- Links a small rail block to a gripper finger that holds vials by their caps.
- Datum: centre of the block's mounting face, z = 0, gripper below. x runs along the rail, away from the vial.
- Block: 17 wide (y ±8.5), M2 threads at (±4, ±6).
- Toothed rack that drives the jaw: 5 high, lies under the jaw with its back at y 16.8; M2.5 screws from below at (±4, 13.8). It pushes outwards with up to 5 N.
- Finger: flat, on a face at x -4.95; M2.5 screws at z -28 and -35.
- One jaw of each pair holds a Ø2 spring pin at (0, 13.5).
- Cover: floor at z -23 with a slot for y ±4.75; inside, room to y 23. Along x stay within ±11 above it, and below 5.5 in the slot.
- Grip: up to 15 N at z -59.
- 400 a year.

The jaw has to pass a load from a finger far below to a block on top, and place rack and finger exactly. One piece milled from 6061 does it without a joint that could slip.

A pad 16 mm long and 6 mm thick spans block and rack. Small screws in clearance holes would not fix the position, so two edges do. One, 1.2 mm high, lies against the side of the block, and one backs the rack at y 16.8 against its push. Both parts are pushed against them while the screws are tightened.

The leg is 9 mm thick along the grip and 7.5 mm wide, which leaves 1 mm to each side of the cover's slot. At its root the grip gives 15 x 53 = 795 N mm, or about 8 MPa. It ends at z -39, 4 mm below the lower finger screw. The finger's threads are blind, 6 mm deep.

CAD program (CadQuery, mm):

```python
"""Jaw."""

import cadquery as cq

PITCH = {2: 0.4, 2.5: 0.45, 3: 0.5, 4: 0.7, 5: 0.8, 8: 1.25}
CLEARANCE = {2: 2.4, 2.5: 2.9, 3: 3.4, 4: 4.5, 5: 5.5}

GRIP_BLOCK_HOLES = [(-4, -6), (-4, 6), (4, -6), (4, 6)]
JAW_FACE, JAW_T, JAW_HALF, JAW_TOP, JAW_END, BLOCK_X0 = 17.9, 9, 3.75, -14, -53, 22.85  # face and block are measured from the middle of the held vial, with the fingers' rubber pads squeezed 0.2 on its cap
JAW_PAD_T = 6
RACK_BACK = 16.8
RACK_SCREWS = [(-4, 13.8), (4, 13.8)]
GRIP_BLOCK_HALF = 8.5
JAW_EDGE = (1.2, 1.2)
FINGER_SCREWS_Z = (-42, -49)
SPRING_POSTS = [(-36, 13.5), (BLOCK_X0, 13.5)]


def block(x0, x1, y0, y1, z0, z1):
    return cq.Workplane("XY", origin=(x0, y0, z0)).box(x1 - x0, y1 - y0, z1 - z0, centered=False)


def pad_holes(points, d):
    """Cutters through the pad, from its top face down."""
    return cq.Workplane("XY", origin=(0, 0, JAW_TOP)).pushPoints(points).circle(d / 2).extrude(-JAW_PAD_T)


def tapped(plane, points, size, depth):
    """Blind threads, with the core drilled on under the tap."""
    thread = cq.Workplane(plane).pushPoints(points).circle(size / 2).extrude(depth)
    core = cq.Workplane(plane).pushPoints(points).circle((size - PITCH[size]) / 2).extrude(depth + 3 * PITCH[size])
    return thread.union(core)


def make_jaw():
    """About the middle of its rail block, with z = 0 lying 14 above the block's mounting face, the brief's datum: a pad with an edge for the block and one for the rack, and the leg that carries the finger."""
    face, under, half, (wide, high) = JAW_FACE - BLOCK_X0, JAW_TOP - JAW_PAD_T, GRIP_BLOCK_HALF, JAW_EDGE
    return (
        block(-8, 8, -half, RACK_BACK + wide, under - high, JAW_TOP)
        .edges("|Z")
        .fillet(1)
        .cut(block(-8, 8, -half, RACK_BACK, under - high, under))
        .union(block(-8, 8, half, half + wide, JAW_TOP, JAW_TOP + high))
        .union(block(face, face + JAW_T, -JAW_HALF, JAW_HALF, JAW_END, under))
        .cut(pad_holes(GRIP_BLOCK_HOLES, CLEARANCE[2]))
        .cut(pad_holes(RACK_SCREWS, 2.5))
        .cut(pad_holes([(0, SPRING_POSTS[1][1])], 2))
        .cut(tapped(cq.Plane.named("YZ", origin=(face, 0, 0)), [(0, z) for z in FINGER_SCREWS_Z], 2.5, 6))
    )


result = make_jaw()
```
